A tool housing holds a circuit board in an open bay. Design its lid, which must stay on by itself when the housing is taken off the gripper.

All positions are from the tool's axis. The housing's rim is a 72 mm round with a nose ending at y = -58. The nose's straight sides leave the round at a tangent and close in to 51 mm at its end, where the corners have a 5 mm radius. The bay is a 49 mm round with a 33 mm wide channel toward the nose, and a 41 × 13 mm well centred at y = -47.5. The board's top lies 1.4 mm below the rim, and its parts and wires need 3.5 mm above it.

The housing offers M3 threads at (0, 29) and (±24, -37). Four M3 bolts pass through the stack on a 61 mm circle, at 45 degrees. Two 3 mm dowels pass at (±29.5, 0). A flat plate lies on the lid's outside. Dust must stay out. 300 a year.

The electronics need 2.1 mm above the rim, so a thin flat sheet will not do. I mill the lid from 4 mm of 6061 and hollow it 2.5 mm deep over the bay. That gives 3.9 mm above the board and leaves a 1.5 mm roof.

The hollow has the bay's own outline. Everywhere else the full 4 mm stands on the housing's rim, where the bolts clamp it and the flat faces shut out dust.

Three countersunk M3 screws hold the lid to the housing. Their heads are flush, so the next plate lies flat on them. The bolts and dowels pass through clearance holes of 3.4 and 3.1 mm.

The hollow side is milled first and the countersinks from the other side. Small 0.3 mm chamfers break the edges, and the lid is black anodised.

CAD program (build123d, mm):

```python
"""Housing cover."""

import math
from build123d import *

M3 = (3, 0.5, 2.5, 3.4)
SINK = 2.24  # ISO 10642 head, in thread diameters
DOWEL_X = 29.5
DOWEL_SLIP = 3.1
PLATE_D = 72
COVER_T = 4
COVER_EDGE = 0.3
NOSE_Y = -58
NOSE_W = 51
NOSE_CORNER = 5
BOLT_R = 30.5
BOARD_D = 46
TONGUE_W = 30
BOARD_ROOM = 1.5
LID_DEPTH = 2.5
WELL = (41, 13)
WELL_Y = -47.5
BAY_CORNER = 3.5
COVER_HOLES = [(0, 29), (-24, -37), (24, -37)]


def circle_of(radius, count, start=0):
    """Evenly spaced points on a circle about the tool's axis."""
    return [(radius * math.cos(a), radius * math.sin(a)) for a in (math.radians(start + 360 * k / count) for k in range(count))]


def at_height(points, z):
    return [(x, y, z) for x, y in points]


BOLTS = circle_of(BOLT_R, 4, 45)
DOWELS = [(-DOWEL_X, 0), (DOWEL_X, 0)]


def plate_outline(z):
    """The lid's plan, the same as the housing's rim: a round with a nose."""
    x, y = NOSE_W / 2 - NOSE_CORNER, NOSE_Y + NOSE_CORNER
    side = math.atan2(y, x) + math.acos((PLATE_D / 2 - NOSE_CORNER) / math.hypot(x, y))
    c, s = math.cos(side), math.sin(side)
    with BuildSketch(Plane.XY.offset(z)) as plan:
        with BuildLine():
            flank = Line((PLATE_D / 2 * c, PLATE_D / 2 * s), (x + NOSE_CORNER * c, y + NOSE_CORNER * s))
            corner = RadiusArc(flank @ 1, (x, NOSE_Y), NOSE_CORNER)
            mirror([flank, corner], Plane.YZ)
            Line((x, NOSE_Y), (-x, NOSE_Y))
            ThreePointArc(flank @ 0, (0, PLATE_D / 2), (-PLATE_D / 2 * c, PLATE_D / 2 * s))
        make_face()
    return plan.sketch


def bay_outline(z):
    """The room for the board, and for its leads out to the nose."""
    with BuildSketch(Plane.XY.offset(z)) as plan:
        Circle(BOARD_D / 2 + BOARD_ROOM)
        Rectangle(TONGUE_W + 2 * BOARD_ROOM, -WELL_Y, align=(Align.CENTER, Align.MAX))
        with Locations((0, WELL_Y)):
            RectangleRounded(*WELL, BAY_CORNER)
    return plan.sketch


with BuildPart() as cover:
    extrude(plate_outline(0), COVER_T)
    chamfer(cover.edges().group_by(Axis.Z)[0] + cover.edges().group_by(Axis.Z)[-1], COVER_EDGE)
    extrude(bay_outline(0), LID_DEPTH, mode=Mode.SUBTRACT)
    with Locations(at_height(COVER_HOLES, COVER_T)):
        CounterSinkHole(M3[3] / 2, SINK * M3[0] / 2, None, 90)
    with Locations(BOLTS):
        Hole(M3[3] / 2)
    with Locations(DOWELS):
        Hole(DOWEL_SLIP / 2)

result = cover.part
```
